The landing skids of a small drone are bare metal tubes with sharp, open ends. They scratch floors, catch in grass and fill with mud. Each end needs closing.

- Tube: 8 mm outside, 7 mm inside, cut square.
- A foam sleeve begins 29.5 mm from the tube's end; leave it free.
- The skid's axis is 12 mm above the ground.
- It must hold through knocks and dragging through wet grass, but come off by hand so that the foam can be replaced.
- The tube must not be drilled or glued.
- It may add up to 4 mm to the tube's length, because the transport case is tight.
- 16,000 a year.

A stretched rubber cap holds by its own grip and still pulls off by hand. I use EPDM for the wet, compression moulded and parted at the mouth.

The bore is 7.5 mm, half a millimetre under the tube, and covers 16 mm of it. That gives a long grip and leaves 13.5 mm to the foam. The wall is 1.45 mm, so the cap is 10.4 mm across and stays well off the ground.

The closed end is 2 mm thick, and that is all it adds to the length. Its outer edge is rounded to 3 mm so that it slides over grass; about 1 mm of rubber still covers the tube's sharp corner. A 0.4 mm chamfer at the mouth helps it onto the tube.

The model, in OpenSCAD:

```openscad
// Skid cap. The skid's end bears on z = 0.

$fn = 96;

CAP_D = 10.4;
CAP_L = 18;
CAP_END = 2;
CAP_BORE = 7.5;
CAP_FILLET = 3;
BORE_CHAMFER = 0.4;

module cap() {
    bottom = CAP_END - CAP_L;
    steps = $fn / 4;

    rotate_extrude()
        polygon(concat(
            [
                [0, 0],
                [CAP_BORE / 2, 0],
                [CAP_BORE / 2, bottom + BORE_CHAMFER],
                [CAP_BORE / 2 + BORE_CHAMFER, bottom],
                [CAP_D / 2, bottom]
            ],
            [for (i = [0 : steps])
                let (a = 90 * i / steps)
                [CAP_D / 2 - CAP_FILLET + CAP_FILLET * cos(a),
                 CAP_END - CAP_FILLET + CAP_FILLET * sin(a)]],
            [[0, CAP_END]]
        ));
}

cap();
```
